At its motor end, a linear rail must be closed against chips and fingers, while the motor's mounting passes through.
- Datum: the screw's axis, 50 above the bed's underside.
- Bed end: 170 wide, with M4 threads 80.5 to each side and 3 below the axis, and 20 to each side and 40 below it.
- The cover's top lies 39 above the axis over the middle 92, and 36 above beside that, with 8 mm outer corners.
- Behind the plate stands the bearing block, flush with the bed's end. In front sits the motor plate. Its Ø48 spigot is 13 long and must enter the block by at least 3.
- Four M5 screws on a 29 radius, at 45°, clamp the motor plate through this one to the block.
- The motor's torque reaches 7 N m.
- Visible part, workshop air, 300 a year.

The spigot's length settles the thickness: 13 less 3 in the block leaves 10 mm. The plate lies in the clamped stack between motor and block, so both faces must be flat and parallel. I mill it from 6061 and anodise it dark.

The hole for the spigot is Ø49, half a millimetre clear all round. The motor then centres in the bearing block and not in this plate, whose four M4 screws locate it only roughly. Their heads are sunk 4.5 mm, which leaves 5.5 under them and nothing standing out.

The outline follows bed and cover, 1 mm proud at the sides and shoulders and level with the cover's crown. It so hides the sawn ends and their tolerance. The corners are rounded to 9 mm, concentric with the cover's 8.

The part in FreeCAD (millimetres):

```python
"""Motor end plate. y = 0 is the bed's underside, so the screw's axis lies at y = 50. The face at z = 0 lies against the bed, that at z = 10 against the motor plate."""

import math
import FreeCAD as App
import Part
from FreeCAD import Vector

CLEAR = {3: 3.4, 4: 4.5, 5: 5.5, 6: 6.6, 8: 9, 10: 11}  # ISO 273 medium
SINK = {3: 6, 4: 8, 5: 9.5, 6: 11, 8: 14, 10: 17.5}  # counterbores for ISO 4762

BED_W = 170
BASE_SLOT_X = 68
NUT_GATE = (16, 13, 6.5)
COVER_TOP = 89
COVER_SHOULDER = 86
COVER_CROWN = 92
COVER_CORNER = 8
END_PLATE_T, END_SCREWS = 10, [(-80.5, 47), (80.5, 47), (-20, 10), (20, 10)]
SCREW_Z = 50
MOTOR_PLATE_BOLT_R = 29
SPIGOT_WAY = 49


def polar(r, angles):
    return [(r * math.cos(math.radians(a)), r * math.sin(math.radians(a))) for a in angles]


def spaced(count):
    """Even angles that straddle the x axis."""
    return [(k + 0.5) * 360 / count for k in range(count)]


def sunk(spots, d, depth, sink):
    """Counterbored clearance holes."""
    holes = []
    for x, y in spots:
        holes.append(Part.makeCylinder(CLEAR[d] / 2, depth, Vector(x, y, 0)))
        holes.append(Part.makeCylinder(SINK[d] / 2, sink, Vector(x, y, depth - sink)))
    return holes


def eased(corners):
    """The arcs that round an outline's corners, as (start, middle, end). A corner is (x, y, radius)."""
    arcs = []
    for before, corner, after in zip(corners[-1:] + corners[:-1], corners, corners[1:] + corners[:1]):
        point, radius = Vector(corner[0], corner[1], 0), corner[2]
        back = (Vector(before[0], before[1], 0) - point).normalize()
        ahead = (Vector(after[0], after[1], 0) - point).normalize()
        half_angle = back.getAngle(ahead) / 2
        reach = radius / math.tan(half_angle)
        inward = (back + ahead).normalize() * (radius / math.sin(half_angle) - radius)
        arcs.append((point + back * reach, point + inward, point + ahead * reach))
    return arcs


def outline(corners):
    arcs = eased(corners)
    edges = []
    for previous, arc in zip(arcs[-1:] + arcs[:-1], arcs):
        edges.append(Part.LineSegment(previous[2], arc[0]).toShape())
        edges.append(Part.Arc(*arc).toShape())
    return Part.Face(Part.Wire(edges))


def symmetric(half):
    return half + [(-c[0], *c[1:]) for c in reversed(half)]


def span(width, middle=0):
    return middle - width / 2, middle + width / 2


def end_plate_outline(motor):
    """With motor, the plate stands 1 mm proud of the bed's sides. Without, this draws the plate for the rail's other end, flush there and with two gates in its lower edge."""
    side, crown, (x0, x1), (_, high, corner) = BED_W / 2 + motor, COVER_CROWN / 2, span(NUT_GATE[0], BASE_SLOT_X), NUT_GATE
    gate = [] if motor else [(x0, 0, 1), (x0, high, corner), (x1, high, corner), (x1, 0, 1)]
    return symmetric([*gate, (side, 0, 1), (side, COVER_SHOULDER + 1, COVER_CORNER + 1), (crown + 4, COVER_SHOULDER + 1, 7), (crown - 1, COVER_TOP, 3)])


def motor_plate_spots():
    return [(x, SCREW_Z + z) for x, z in polar(MOTOR_PLATE_BOLT_R, spaced(4))]


def end_plate_holes(motor):
    holes = sunk(END_SCREWS, 4, END_PLATE_T, 4.5)
    if motor:
        holes += [Part.makeCylinder(CLEAR[5] / 2, END_PLATE_T, Vector(x, y, 0)) for x, y in motor_plate_spots()]
    return holes


motor = True

plate = outline(end_plate_outline(motor)).extrude(Vector(0, 0, END_PLATE_T))
if motor:
    plate = plate.cut(Part.makeCylinder(SPIGOT_WAY / 2, END_PLATE_T, Vector(0, SCREW_Z, 0)))
for hole in end_plate_holes(motor):
    plate = plate.cut(hole)

result = plate.removeSplitter()
Part.show(result)
```
